A drone's camera hangs from two carbon rods under its hub, and each rod from two hangers. This brief is for the hanger: 2,000 a year.

Datum: a point on the underside of the hub's 1.6 mm plate, above the rod.

- The plate has a slot 4.3 × 2.2 mm at the datum, lengthwise across the rod, and a 2.9 mm hole 6 mm to either side of it, for M2.5 screws.
- The rod's axis runs 14.2 mm below the plate.
- The rod lies in a bought rubber grommet, made for a 13 mm hole in a 3 mm panel. Its lips are 16 mm across.
- A hard landing loads one hanger with up to 40 N downwards.
- The screws may be undone many times.
- Outdoor use.

The grommet settles the main form: a 3 mm wall with a 13 mm hole. Round it I leave a ring 18 mm across, wider than the grommet's lips. Taken as a point load, 40 N bends the ring's 2.5 mm section with 0.32 × 40 × 7.75 = 99 N mm, which is under 40 MPa. Glass-filled nylon stands that, damp or dry.

Threads cut in nylon would wear, so two 7.4 mm bosses take heat-set brass inserts, and the screws come down through the plate. The bosses end 6.5 mm below the plate, just clear of the grommet's lips, and their ends are rounded. A key 4 mm long and 2 mm wide fits the plate's slot and places the hanger before the screws go in. In the slot it can still turn by almost 6° either way; the screws in their holes limit that to about 2°, which the rubber grommet takes up.

The hanger is moulded lying flat. A slide forms the seat, the key and the two bores.

The part in build123d (millimetres):

```python
"""Rod hanger."""

from build123d import *

INSERT_L = 4
ROOT_INSERT_D = 3.5
LEAD_IN = 0.3
PEG_D, PEG_H = 2, 1.4  # the key's width and height
BOSS_D = 7.4
HANGER_PITCH = 12
HANGER_KEY = 4
HANGER_T, HANGER_DROP, HANGER_RING, HANGER_BOSS_H = 3, 14.2, 18, 6.5
GROMMET_GROOVE = 13
HUNG = (Align.CENTER, Align.CENTER, Align.MAX)


def insert_bore(d, depth):
    """The room for a heat-set insert, down from z = 0, with its lead-in."""
    with BuildPart() as bore:
        Cylinder(d / 2, depth, align=HUNG)
        Cone(d / 2, d / 2 + LEAD_IN, LEAD_IN, align=HUNG)
    return bore.part


def peg(length=PEG_D):
    """A locating peg with its lead-in, up from z = 0; a longer one is a key."""
    with BuildPart() as part:
        with BuildSketch(Plane.XY.offset(-LEAD_IN)):
            if length > PEG_D:
                SlotOverall(length, PEG_D)
            else:
                Circle(PEG_D / 2)
        extrude(amount=LEAD_IN + PEG_H)
        chamfer(part.edges().group_by(Axis.Z)[-1], LEAD_IN)
    return part.part


def hanger_pins():
    with BuildPart() as pins:
        with GridLocations(HANGER_PITCH, 0, 2, 1):
            add(insert_bore(ROOT_INSERT_D, INSERT_L + 1))
    return pins.part


with BuildPart() as hanger:
    with BuildSketch(Plane.XZ):
        Rectangle(HANGER_RING, HANGER_DROP, align=(Align.CENTER, Align.MAX))
        with Locations((0, -HANGER_DROP)):
            Circle(HANGER_RING / 2)
            Circle(GROMMET_GROOVE / 2, mode=Mode.SUBTRACT)
    extrude(amount=HANGER_T / 2, both=True)
    chamfer(hanger.edges().filter_by(GeomType.CIRCLE).group_by(SortBy.RADIUS)[0], LEAD_IN)
    with GridLocations(HANGER_PITCH, 0, 2, 1):
        Cylinder(BOSS_D / 2, HANGER_BOSS_H, align=HUNG)
    fillet([e for e in hanger.edges().filter_by(GeomType.CIRCLE) if abs(e.center().Z + HANGER_BOSS_H) < 0.01 and abs(e.radius - BOSS_D / 2) < 0.01], 0.8)
    add(hanger_pins(), mode=Mode.SUBTRACT)
    add(peg(HANGER_KEY))

result = hanger.part
```
